A servo turns a drone's nose leg through a link. This part is the lever on top of the leg. Datum: the leg's axis.

- The leg ends in a 15.95 mm shoulder. Above it is a seat of 11.9 mm diameter, 2.74 mm high, with a flat 4.5 mm from the axis that faces aft. Over that come an M8 thread, a 16 mm washer and a lock nut.
- The link runs fore and aft. The servo's own arm is 30 mm long, and both must turn by the same angle, 30 degrees each way.
- The link's clevis has a 2 mm pin and a slot 3.3 mm wide, which reaches 8.5 mm past the pin toward the rod.
- The servo stalls at 3 N m.
- Twenty a year.

Equal angles ask for equal arms, so the eye sits 30 mm from the axis, out to the side, at right angles to the link. At stall the link pushes with 3 / 0.03 = 100 N.

Sheet of 3.04 mm suits both neighbours. It slides into the 3.3 mm clevis, and stands 0.3 mm proud of the seat, so the nut clamps the lever and not the leg. The hole is 12.1 mm with a flat, which sets the direction and backs up the clamp's friction.

Round it is a disc of 22 mm, wider than the washer. The arm tapers from 12 to 7 mm. Where it leaves the disc it is about 10 mm wide and carries 1.9 N m, or 36 MPa, against 276 for 6061-T6.

The eye's radius is 3.5 mm, so it swings freely in the clevis. The outline is laser-cut, and the pin's hole is drilled and reamed to 2.03 mm, since play there becomes play at the wheel.

The part in CadQuery (millimetres):

```python
"""Tiller."""

import math

import cadquery as cq

PLATE = 3.04  # aluminium sheet
ARM = 30
CLEVIS_PIN = 2
TILLER_SEAT = 12
TILLER_FLAT = 4.5

arm = (
    cq.Workplane("XY")
    .polyline([(-6, 0), (-3.5, -ARM), (3.5, -ARM), (6, 0)])
    .close()
    .extrude(PLATE)
)
arm_end = cq.Workplane("XY").center(0, -ARM).circle(3.5).extrude(PLATE)
pin_hole = cq.Workplane("XY").center(0, -ARM).circle(CLEVIS_PIN / 2 + 0.015).extrude(PLATE)

seat_radius = TILLER_SEAT / 2 + 0.05
flat_x = TILLER_FLAT + 0.1
flat_y = math.sqrt(seat_radius**2 - flat_x**2)
seat = (
    cq.Workplane("XY")
    .moveTo(flat_x, flat_y)
    .threePointArc((-seat_radius, 0), (flat_x, -flat_y))
    .close()
    .extrude(PLATE)
)

result = (
    cq.Workplane("XY")
    .circle(11)
    .extrude(PLATE)
    .union(arm)
    .union(arm_end)
    .cut(pin_hole)
    .cut(seat)
)
```
